A robot's elbow and wrist need a rigid link between them, hollow for a few wires. The two sockets' end faces stand 270.2 mm apart on one axis. The elbow's socket has an 85 mm bore, 10.5 mm deep, with radial holes for eleven M4 screws and a slot for a 3 mm pin, evenly spaced 5.5 mm in from its face. The wrist's has a 68 mm bore, 8 mm deep, with eleven M3 and a pin slot 4.25 mm in. The two slots lie on opposite sides. The screws are countersunk, M4 x 10 and M3 x 8, and the pins 8 mm long. A flat rubber ring round each socket's end covers them, 11 mm wide at the elbow and 8.5 mm at the wrist, on seats 92 and 73 mm across; heads and pins lie 0.2 mm under it.

The elbow drives with up to 150 N m. The link works indoors at 0 to 50 °C, stays visible, and should be light. 3,000 a year.

The link is one piece of 6061-T6, turned from thick extruded tube and anodised. Turning both spigots on the same piece keeps them in line, and there is no joint to slip.

The body is 70 mm across with a 60 mm bore. At 150 N m the wall sees 150,000 / 15,500 = 10 MPa, so strength would allow a thinner one. Stiffness decides both sizes. With a 64 mm bore the tube would bend 1.5 times as far. With a 66 mm outside the wall would still see only 17 MPa and the tube would be about 0.28 kg lighter, but it would bend 1.8 times as far.

At the wrist the bore narrows to 56 mm. The 8 mm screws and pin start 2.3 mm outside the spigot, which is 67.96 mm across. A straight 60 mm bore would leave it a 4 mm wall, and their ends would stand 1.7 mm into the bore, where they could chafe the wires. With 56 mm the wall is 6 mm thick: they end 0.3 mm inside it, and the screws have 5.7 mm of thread. This adds about 12 g.

At the elbow the outside flares to 93 mm to meet the larger socket. The bore widens with it to 71 mm, which saves weight and still leaves 7 mm for the M4 threads. Both spigots end 0.5 mm short of the socket's floor, so the shoulders set the length. The pin holes lie on opposite sides, to match the slots.

The part in FreeCAD (millimetres):

```python
"""Forearm tube. z = 0 is the elbow socket's end face, and z runs toward the wrist."""

import math

import FreeCAD as App
import Part
from FreeCAD import Vector


class Seam:
    """Sizes of a socket and of the spigot in it."""

    def __init__(self, r, band, bore, depth, hollow, screw):
        self.r, self.band, self.bore, self.depth = r, band, bore, depth
        self.hollow, self.screw = hollow, screw


class Tube:
    """Sizes of a tube; ends lists seam, collar and flare."""

    def __init__(self, length, r, wall, ends):
        self.length, self.r, self.wall, self.ends = length, r, wall, ends


FOREARM = 392.2
WRIST_2_OFFSET = 99.7
SEAM_FIT = 0.02
LEAD = 0.5  # lead-in chamfer
ELBOW_SEAM = Seam(r=47, band=11, bore=42.5, depth=10.5, hollow=35.5, screw=4)
SMALL_SEAM = Seam(r=37.5, band=8.5, bore=34, depth=8, hollow=28, screw=3)
SEAM_PLACES = 12  # the pin and eleven screws
SEAM_PIN = 3
SEAM_SINK = 0.2  # screw heads and pin lie this far under the flat ring
GROOVE = 1
SMALL_OUT = 48.7  # from a wrist joint's output seam to the axis of its branch
SHORT_BRANCH = WRIST_2_OFFSET - SMALL_OUT
ELBOW_REACH = 71
FOREARM_TUBE = Tube(length=FOREARM - ELBOW_REACH - SHORT_BRANCH, r=35, wall=5, ends=((ELBOW_SEAM, 3, 15), (SMALL_SEAM, 1, 9)))
TUBE_BLEND = 8


def section(*corners, rounds=()):
    """Half section of a round piece through corners (r, z) or (r, z, chamfer); rounds lists (r, z, radius)."""
    radii = {(r, z): radius for r, z, radius in rounds}
    points = [Vector(c[0], 0, c[1]) for c in corners]
    spans = []  # start, edge and end of each corner
    for i, (corner, p) in enumerate(zip(corners, points)):
        back = (points[i - 1] - p).normalize()
        ahead = (points[(i + 1) % len(points)] - p).normalize()
        if corner[:2] in radii:
            radius = radii[corner[:2]]
            half = back.getAngle(ahead) / 2
            reach = radius / math.tan(half)
            start, end = p + back * reach, p + ahead * reach
            middle = p + (back + ahead).normalize() * (radius / math.sin(half) - radius)
            spans.append((start, Part.Arc(start, middle, end).toShape(), end))
        elif len(corner) == 3:
            start, end = p + back * corner[2], p + ahead * corner[2]
            spans.append((start, Part.LineSegment(start, end).toShape(), end))
        else:
            spans.append((p, None, p))

    edges = []
    for (_, _, last), (start, edge, _) in zip(spans[-1:] + spans[:-1], spans):
        edges.append(Part.LineSegment(last, start).toShape())
        if edge:
            edges.append(edge)
    return Part.Face(Part.Wire(edges))


def spigot_holes(seam):
    """Under the flat ring, z outward: the pin first, then the screws."""
    start = Vector(seam.r - GROOVE - SEAM_SINK, 0, -seam.band / 2)
    holes = []
    for k in range(SEAM_PLACES):
        size = SEAM_PIN if k == 0 else seam.screw
        hole = Part.makeCylinder(size / 2, seam.r - seam.hollow, start, Vector(-1, 0, 0))
        holes.append(hole.rotated(Vector(0, 0, 0), Vector(0, 0, 1), k * 360 / SEAM_PLACES))
    return holes


def tube_section(tube):
    outside, inside, rounds = [], [], []
    for way, z0, (seam, collar, flare) in zip((1, -1), (0, tube.length), tube.ends):
        spigot, rim, bore = seam.bore - SEAM_FIT, seam.r - 0.5, tube.r - tube.wall
        end = z0 - way * (seam.depth - LEAD)
        outside += [(spigot, end, LEAD), (spigot, z0), (rim, z0), (rim, z0 + way * collar), (tube.r, z0 + way * flare)][::way]
        inside += [(seam.hollow, end, LEAD), (seam.hollow, z0 + way * collar), (bore, z0 + way * flare)][::way]  # wider or narrower than the bore, so that screws and pin end inside the wall
        rounds += [(tube.r, z0 + way * flare, TUBE_BLEND), (rim, z0 + way * collar, 3)]
    return section(*outside, *inside[::-1], rounds=rounds)


FOREARM_TUBE_END = App.Placement(Vector(0, 0, FOREARM_TUBE.length), App.Rotation(Vector(0, 1, 0), 180))

link = tube_section(FOREARM_TUBE).revolve(Vector(0, 0, 0), Vector(0, 0, 1), 360)
for place, (seam, _, _) in zip((App.Placement(), FOREARM_TUBE_END), FOREARM_TUBE.ends):
    link = link.cut([hole.transformed(place.toMatrix()) for hole in spigot_holes(seam)])

result = link
Part.show(result)
```
